A hand dial on a robotic mower sets the cutting height. It turns a pinion, and this part turns that motion into lift. Datum: the cutter's axis, z up from the lawn, mm.

- Pinion: 36 teeth, module 2, 20°, 8 wide from z 147, its axis 90 away at 174°, counted anticlockwise from forward as seen from above. It has one timing mark, which points to the cutter's axis at the highest cut.
- Motor cup inside: 62 across, with a right-hand thread on two opposite sides, nine starts, lead 60, crest radius 33.6, flanks 20°, 3.1 thick at radius 32.3. The cup slides 30 and cannot turn. Its two keys end in heads at radius 36, which stand 0.1 below this part at the highest cut; the fitter runs the part down onto them before timing it.
- Tray below: seat at z 143.5 in a recess 73 across and 3 deep.
- Posts above: at radius 38 to 47, ending at z 152.4. They stop the part from lifting.
- Loads: 11 N down; 200 N up when the cutter lands on a stone, with 1.9 N m about the axis.
- The fitter must be able to time it to the pinion by eye.
- Greased, dry. 30,000 a year.

The part is gear and nut in one, and both slide. Acetal runs well on other plastics and hardly swells, so the thread keeps its play of about 0.4 mm.

With a 36-tooth pinion 90 mm away it has 54 teeth, six for each of the nine starts. It therefore does not matter which start the fitter catches. Nine sunk marks on the web show the timing.

A web 2.5 mm thick, with its top at z 152, joins the teeth to a hub with a 2.25 mm wall. The posts catch this web 0.4 mm higher, so a blow from below has only a short way from thread to post.

A nut normally has to be unscrewed from its mould. Here each start spans 34° of its 40° share, so none lies over the next. A saw-tooth parting with leaning steps then frees the thread in a straight pull, which saves a turning core.

The model, in build123d:

```python
"""Ring gear."""

import math
from build123d import *

WALL = 3.5
THIN = 2.5
MODULE = 2
RING_TEETH = 54
DIAL_ANGLE = 174
CUP_R = 31
LEAD = 60
STARTS = 9
NUT_R = 34
NUT_Z = 150
TRAY_Z, GEAR_Z, GEAR_WIDE, WEB_Z = 140, 147, 8, 149.5
TRAY_TOP = TRAY_Z + WALL


def tan(degrees):
    return math.tan(math.radians(degrees))


def polar(r, degrees, x=0, y=0):
    return x + r * math.cos(math.radians(degrees)), y + r * math.sin(math.radians(degrees))


def peg(d, z0, z1, draft=1.0, at=(0, 0)):
    """A round pin that is d across at z0 and narrows by its draft toward z1."""
    plane, high = Plane((*at, z0), z_dir=(0, 0, z1 - z0), x_dir=(1, 0, 0)), abs(z1 - z0)
    return Solid.make_cone(d / 2, d / 2 - high * tan(draft), high, plane) if draft else Solid.make_cylinder(d / 2, high, plane)


def turned(profile, axis=Axis.Z):
    """A solid of revolution from points (radius, place along the axis)."""
    points = [(r, 0, h) if axis.direction.Z else (0, h, r) for r, h in profile]
    return Solid.revolve(Face(Wire.make_polygon([axis.position + Vector(p) for p in points])), 360, axis)


def level(solid, *heights):
    """The edges that lie level at these heights."""
    return [edge for edge in solid.edges() for z in heights if all(abs((edge @ t).Z - z) < 0.001 for t in (0, 0.3, 1))]


def helical(section, start, end, z):
    """A stretch of right-hand thread between two angles; section is (radius, height), and z its height at angle 0."""
    angles = [start + (end - start) * k / 6 for k in range(7)]
    return Solid.make_loft([Wire.make_polygon([(*polar(r, a), z + h + LEAD * a / 360) for r, h in section]) for a in angles])


def gear_face(teeth, turn, backlash=0.3):
    """Involute teeth of 20 degrees; a tooth points along the angle turn."""
    pitch = MODULE * teeth / 2
    base, tip, root = pitch * math.cos(math.radians(20)), pitch + MODULE, pitch - 1.25 * MODULE
    roll = lambda r: math.degrees(math.tan(a := math.acos(min(base / r, 1))) - a)
    half = lambda r: 90 / teeth - math.degrees(backlash / 4 / pitch) + roll(pitch) - roll(r)
    edges = []
    for a in (turn + 360 * k / teeth for k in range(teeth)):
        up, down = ([polar(r, a + way * half(r)) for r in (root, pitch, tip)] for way in (-1, 1))
        edges += [Edge.make_three_point_arc(*up), Edge.make_line(up[2], down[2]), Edge.make_three_point_arc(*down[::-1]), Edge.make_line(down[0], polar(root, a + 360 / teeth - half(root)))]
    return Face(Wire(edges))


def gear_rim(teeth, turn, marks):
    """Teeth on a rim, with a web in the middle. Timing marks are sunk into the web; at the highest cut one of them faces the mark on the pinion."""
    inside = MODULE * (teeth / 2 - 1.25) - 2.4
    with BuildPart() as rim:
        extrude(Pos(0, 0, GEAR_Z) * gear_face(teeth, turn), amount=GEAR_WIDE, dir=(0, 0, 1))
        add([peg(2 * inside, WEB_Z, GEAR_Z - 1, -2), peg(2 * inside, WEB_Z + THIN, GEAR_Z + GEAR_WIDE + 1, -2)], mode=Mode.SUBTRACT)
        fillet(level(rim.part, WEB_Z, WEB_Z + THIN), THIN / 2)
        with BuildSketch(Plane.XY.offset(WEB_Z + THIN)):
            with PolarLocations(inside - 3.6, marks, DIAL_ANGLE):
                RegularPolygon(2, 3)
        extrude(amount=-0.4, mode=Mode.SUBTRACT)
    return rim.part


def thread_section(r0, r1, half):
    """A flank of 20 degrees from its root at r0 to its crest at r1; half is half its thickness at the root."""
    crest = half - abs(r1 - r0) * tan(20)
    return [(r0, -half), (r1, -crest), (r1, crest), (r0, half)]


with BuildPart() as ring:
    add(gear_rim(RING_TEETH, DIAL_ANGLE + 180 / RING_TEETH, STARTS))
    add(turned([(0, TRAY_TOP), (NUT_R + 2.25, TRAY_TOP), (NUT_R + 2.35, WEB_Z + 1), (NUT_R + 2.25, NUT_Z + 7), (0, NUT_Z + 7)]))
    fillet([edge for edge in level(ring.part, WEB_Z, WEB_Z + THIN) if edge.geom_type == GeomType.CIRCLE and edge.radius < NUT_R + 3], THIN / 2)
    add([peg(2 * NUT_R, NUT_Z, z, -0.7) for z in (TRAY_TOP - 1, NUT_Z + 8)], mode=Mode.SUBTRACT)
    with PolarLocations(0, STARTS):
        add(helical(thread_section(NUT_R + 0.6, CUP_R + 0.3, 2.42), -17, 17, NUT_Z))

result = ring.part
```
